Two cross members under a stand's top sheet carry a granite table on rubber isolators. One design must serve both places.

Measured from the middle of its length:
- Its ends are welded to rails whose inner faces are at x = -250 and +250. The 4 mm top sheet lies on it.
- M12 isolator studs pass down through it at x = -170, 15 and 205. After nuts and sheet, each stud leaves 21 mm for the bearer.
- M12 anti-tilt screws are screwed up through it at x = -140 and 170, and are adjusted from below.
- Worst load: 2,300 N down at x = 15, with the other seats empty.
- Dry indoor use; 80 a year.

This is a beam of 500 mm span, loaded close to its middle. Taken as simply supported, the moment is 2,300 x 265 x 235 / 500 = 286 N m.

Flat bar of 80 x 15 in S235, less a 13.5 mm hole, has a section modulus of 66.5 x 15² / 6 = 2,490 mm³. That gives 115 MPa, about half of yield. A 10 mm bar would reach 259 MPa and bend for good. At 15 mm the stud still has 6 mm to spare below its nut.

The bar is sawn to 500 mm, so that it fits between the rails. It gets all five holes, three plain and two tapped M12, so either bearer fits either place. The full 15 mm of thread holds the anti-tilt screws.

The model, in OpenSCAD:

```openscad
// Bearer.

$fn = 96;

CLEARANCE_12 = 13.5;
STAND_HALF = 280;
STAND_RAIL = 60;
BEARER_W = 80;
BEARER_T = 15;
BEARER_L = 2 * STAND_HALF - STAND_RAIL;
SUPPORTS = [-170, 205, 15];
TILT_SCREWS = [-140, 170];
eps = 0.1;

module hole(x, d) {
    translate([x, 0, -BEARER_T - eps])
        cylinder(d = d, h = BEARER_T + 2 * eps);
}

module bearer() {
    difference() {
        translate([-BEARER_L / 2, -BEARER_W / 2, -BEARER_T])
            cube([BEARER_L, BEARER_W, BEARER_T]);
        for (x = SUPPORTS) hole(x, CLEARANCE_12);
        for (x = TILT_SCREWS) hole(x, 12);
    }
}

bearer();
```
